Design the upper half of a loose link in a toy dinosaur's tail. Only the tail's root is driven; this link must follow freely and stop at about 7° to each side. Datum: its front pivot, on the tail's axis; x rearward, z up. The axis falls 0.17 mm per mm, and the halves meet along it.

- Link ahead: a 4 mm pin points down at x 0 from z 15.4 to 12.9. Its round rim, outer radius 17.6 and inner 15.9, ends at x 4.5.
- Link behind: turns about x 33. Its front end has radius 12.2 and a 4.3 mm upright hole; its shoulder, radius 14.4, begins at x 39.5.
- The lower half can be fixed at x 19, on the middle.
- If the toy is lifted by its tail, 11 N pull along it, shared with the lower half.
- Indoor use, dropped often; 100,000 a year.

The stop comes free from the shape. The body's front shoulder slopes from x 6.3 to 6.9, about 2 mm behind the inner edge of the rim ahead. At that edge's radius of 15.9 mm the gap closes at about 7°. The rear rim ends at x 37.5 and does the same with the next link.

The front nose has a radius of 14.8 mm and a 4.3 mm hole, loose on the pin so that the link follows by itself. At x 33 a 4 mm peg points down into the next nose. It sees 5.5 N at about 1.5 mm, or 1.3 MPa.

I mould the shell in ABS, 1.7 mm thick, with the parting along the falling axis, while the pivots stay upright in the direction of draw. One boss at x 19 takes a 2.2 × 6.5 tapping screw from below. Half-round studs on the flanks and a sunk field of scales are decoration.

The studs are cored from inside, open at the parting. Solid, they would be up to 4.8 mm thick against the shell's 1.7 mm, and would sink and cool slowly. The core leaves about 1.7 mm at the parting and up to 2.7 mm in the stud's upper rim. It lies 0.9 mm low, to keep 1.2 mm at the lower edge of the scales' field; on the stud's own axis it would leave 0.3 mm there.

The scales stand square to the skin, so from about 36° off the top their lower sides would overhang, by 0.2 mm on the outermost, and catch in the mould. Those sides are trimmed upright from the foot, with 2° to 3° of draft.

The part in CadQuery (millimetres):

```python
"""Tail 3 upper."""

import math
import cadquery as cq

DRAFT = 0.75  # ribs, bosses and bores
SKIN_DRAFT = 3  # the trimmed sides of the scales
WALL = 1.7
PLAY = 0.3
LEAD_IN = 0.4  # the chamfer on pegs and posts
FIELD_DEEP = 0.5  # the sunk field that carries the scales
SCALE_HIGH, SCALE_ROOT = 0.3, 0.45
SEGMENT_SCALE = 4.2
PILOT, BOSS = 1.75, 4.6  # tapping screw 2.2 x 6.5
SPIGOT = 1.0  # a boss enters its well
NOSE = 5
PEG = 4

# pivot to pivot, fall per mm, nose radius, outline (x, radius), field (from, to, half width), side boss (x, diameter)
pitch, fall, nose_r = 33, 0.17, 14.8
shape = [(6.9, 17), (20, 16.2), (37.5, 15)]
field = (11, 33, 14.3)
side_boss = (25, 14)
screw_x = 19
socket_r = 12.2  # the radius of the nose that it holds


def cos(degrees):
    return math.cos(math.radians(degrees))


def sin(degrees):
    return math.sin(math.radians(degrees))


def tan(degrees):
    return math.tan(math.radians(degrees))


def polar(radius, angle, centre=(0, 0)):
    return centre[0] + radius * cos(angle), centre[1] + radius * sin(angle)


def bearing(a, b):
    """The direction from a to b, in degrees."""
    return math.degrees(math.atan2(b[1] - a[1], b[0] - a[0]))


def radius(x):
    """The body's radius at x, on straight lines through the outline."""
    k = min(max(sum(p[0] <= x for p in shape), 1), len(shape) - 1)
    (a, u), (b, v) = shape[k - 1], shape[k]
    return u + (v - u) * (x - a) / (b - a)


def turned(x, profile):
    """A body of revolution about the upright axis at x, from a closed outline in radius and height."""
    return cq.Workplane("XZ", origin=(x, 0, 0)).polyline(profile).close().revolve(360, (0, 0, 0), (0, 1, 0))


def pin(x, z0, z1, d):
    """A round feature along z, d across at z0. It widens toward z1 by the draft."""
    return turned(x, [(0, z0), (d / 2, z0), (d / 2 + tan(DRAFT) * (z1 - z0), z1), (0, z1)])


def post(x, z0, z1, d, lead=LEAD_IN):
    """A pin that narrows down to z1, where its end is chamfered."""
    r = d / 2 - tan(DRAFT) * (z0 - z1)
    return turned(x, [(0, z0), (d / 2, z0), (r, z1 + lead), (r - lead, z1), (0, z1)])


def inset(points, by):
    """The polygon with each side moved inward."""
    out = []
    for a, p, b in zip(points[-1:] + points[:-1], points, points[1:] + points[:1]):
        u, v = polar(1, bearing(a, p) + 90), polar(1, bearing(p, b) + 90)
        reach = by / (1 + u[0] * v[0] + u[1] * v[1])
        out.append((p[0] + (u[0] + v[0]) * reach, p[1] + (u[1] + v[1]) * reach))
    return out


def outline(points, z):
    return cq.Wire.makePolygon([cq.Vector(x, y, z) for x, y in points], close=True)


def hexagon(across_flats):
    return [polar(across_flats / 2 / cos(30), k * 60) for k in range(6)]


def hit(solid, origin, way):
    """Where a ray from outside first meets the solid, and the normal there."""
    line = cq.Edge.makeLine(origin, origin + way * 100)
    point = min((v.Center() for v in line.intersect(solid).Vertices()), key=lambda p: (p - origin).Length)
    return point, solid.facesIntersectedByLine(origin, way)[0].normalAt(point)


def within(points, p):
    """Whether p lies inside the polygon."""
    return sum((a[1] > p[1]) != (b[1] > p[1]) and p[0] < a[0] + (b[0] - a[0]) * (p[1] - a[1]) / (b[1] - a[1]) for a, b in zip(points, points[1:] + points[:1])) % 2 == 1


def honeycomb(points, pitch):
    """The centres of the cells that fill the polygon."""
    x0, x1, y0, y1 = (f(p[i] for p in points) for i in (0, 1) for f in (min, max))
    columns, rows = int((x1 - x0) / pitch / cos(30) / 2) + 1, int((y1 - y0) / pitch / 2) + 1
    cells = [((x0 + x1) / 2 + i * pitch * cos(30), (y0 + y1) / 2 + (j + i % 2 / 2) * pitch) for i in range(-columns, columns + 1) for j in range(-rows - 1, rows + 1)]
    return [c for c in cells if all(within(points, polar(0.3 * pitch, a, c)) for a in range(0, 360, 60))]


def scales(solid, rays, pitch):
    """A six-sided scale where each ray meets the solid. On steep skin its lower sides are trimmed upright from the foot, so that they draw along z."""
    cell = cq.Solid.makeLoft([outline(hexagon(0.9 * pitch), -SCALE_ROOT), outline(hexagon(0.9 * pitch - 1.1), SCALE_HIGH)], True)
    foot = cq.Face.makeFromWires(outline(hexagon(0.9 * pitch - 0.5), -0.15))
    out = []
    for origin, way in rays:
        p, n = hit(solid, origin, way)
        place = cq.Location(cq.Plane(p, cq.Vector(1, 0, 0) - n * n.x, n))
        draw = cq.Vector(0, -math.copysign(tan(SKIN_DRAFT), n.y), 1)
        trim = cq.Solid.extrudeLinear(foot.moved(place).translate(draw * -2), draw * 4)
        out.append(cell.moved(place).intersect(trim))
    return cq.Workplane().newObject(out)


def half_round(profile, whole=False):
    """The upper half of a body of revolution about x, or all of it. profile: (x, radius) points, and lists of them for curves."""
    path = cq.Workplane("XY").moveTo(profile[0][0], 0)
    for p in profile:
        if isinstance(p, list):
            path = path.lineTo(*p[0]).spline(p[1:], includeCurrent=True)
        else:
            path = path.lineTo(*p)
    end = profile[-1][-1] if isinstance(profile[-1], list) else profile[-1]
    path = path.lineTo(end[0], 0).close()
    if whole:
        return path.revolve(360, (0, 0, 0), (1, 0, 0)).rotate((0, 0, 0), (1, 0, 0), -90)  # with its seam underneath
    return path.revolve(180, (0, 0, 0), (1, 0, 0))


def sheared(body, x=0.0):
    """The body carried to x on the axis that falls toward +x."""
    shear = cq.Matrix([[1, 0, 0, x], [0, 1, 0, 0], [-fall, 0, 1, -fall * x]])
    return cq.Workplane(obj=body.val().transformGeometry(shear))


def segment_skin(wall=0.0):
    """A nose that lies in the segment ahead, a shoulder, and the body. With wall: the room inside, open at both ends."""
    (x0, r0), (x1, r1), past = shape[0], shape[-1], 2 * bool(wall)
    nose = [(-NOSE - past, nose_r - 0.9 - wall), (-1.5, nose_r - wall), (x0 - 0.6 + wall, nose_r - wall)]
    body = [(x0 + wall + 0.7, r0 - wall), *((x, r - wall) for x, r in shape[1:-1]), (x1 - 0.6 * (not wall), r1 - wall)]
    end = [(x1 + past, r1 - wall)] if wall else [(x1 - 0.3, r1 - 0.4), (x1 + 0.2, r1 - 3)]
    return sheared(half_round([*nose, (x0 + wall, r0 - wall - 0.7), body, *end], bool(wall)))


half = segment_skin()

# side bosses
x, d = side_boss
dome = half_round([(radius(x) - 4, d / 2), (radius(x) + 0.6, d / 2 - 0.4), (radius(x) + 1, 0.32 * d), [(radius(x) + 1.6, 0.3 * d), (radius(x) + 2.7, 0.18 * d), (radius(x) + 3.1, 0.5)]])
core = half_round([(radius(x) - 4, d / 2 - WALL), (radius(x) + 0.6 - WALL, d / 2 - 0.4 - WALL), (radius(x) + 1 - WALL, 0.29 * d), (radius(x) + 0.3, 0.21 * d), (radius(x) + 1.1, 0.145 * d), (radius(x) + 3.1 - WALL, 0.5)], True)
for turn in (90, -90):
    half = half.union(sheared(dome.rotate((0, 0, 0), (0, 0, 1), turn), x))
for turn in (90, -90):
    half = half.cut(sheared(core.rotate((0, 0, 0), (0, 0, 1), turn), x).translate((0, 0, -0.9)))  # cored from inside, low enough to clear the scales' field

# the room inside, around the screw boss, the thrust face over the next nose and the peg that enters it
joint = -fall * screw_x
nose_top = socket_r - fall * pitch + 3.4 * fall
room = (
    segment_skin(WALL)
    .cut(pin(screw_x, joint, 22, BOSS + 0.4))
    .cut(pin(pitch, nose_top + 0.2, nose_top + 9, PEG + 2.2))
    .cut(post(pitch, nose_top + 1, nose_top - WALL - 0.6, PEG + 0.03))
)
half = half.cut(room)

# a spigot that locates the boss in the well opposite, and the tapping screw's hole
mouth, end = joint - SPIGOT, joint + 8.5 * PILOT
half = half.union(post(screw_x, joint + 0.5, mouth, BOSS - 0.02, 0.3))
half = half.cut(turned(screw_x, [(0, mouth - 1), (PILOT / 2 + 0.01, mouth - 1), (PILOT / 2 - tan(0.55) * (end - mouth), end), (0, end)]))

# the pivot hole in the nose
half = half.cut(cq.Workplane("XY", origin=(0, 0, nose_r - 5)).circle((PEG + PLAY) / 2).extrude(7))

# The nose's sides are cut back, so that it can swing.
relief = [(1.5, -32), (-NOSE + 0.5, -2), (-NOSE + 0.5, 2), (1.5, 32), (-15, 32), (-15, -32)]
half = half.cut(cq.Workplane(obj=cq.Solid.makeLoft([outline(relief, -15), outline(inset(relief, -tan(DRAFT) * 55), 40)], True)))

# the sunk field
x0, x1, wide = field
floor = segment_skin(FIELD_DEEP)
deep = 60 + fall * x1
grow = 2 * tan(DRAFT) * deep
sunk = (
    cq.Workplane("XY", origin=((x0 + x1) / 2, 0, -fall * x1))
    .placeSketch(
        cq.Sketch().rect(x1 - x0, 2 * wide).vertices().fillet(1.5),
        cq.Sketch().rect(x1 - x0 + grow, 2 * wide + grow).vertices().fillet(1.5).moved(cq.Location(cq.Vector(0, 0, deep))),
    )
    .loft(ruled=True)
)
half = half.cut(sunk.cut(floor))


def arc(x):
    return radius(x) * min(math.asin(min(wide / radius(x), 1)), math.radians(68))


# the scales
cells = honeycomb([(x0, -arc(x0)), (x1, -arc(x1)), (x1, arc(x1)), (x0, arc(x0))], SEGMENT_SCALE)
ways = [(x, cq.Vector(0, math.sin(s / radius(x)), math.cos(s / radius(x)))) for x, s in cells]
rays = [(cq.Vector(x, 0, -fall * x) + way * 50, way * -1) for x, way in ways]
result = half.union(scales(floor.val(), rays, SEGMENT_SCALE))
```
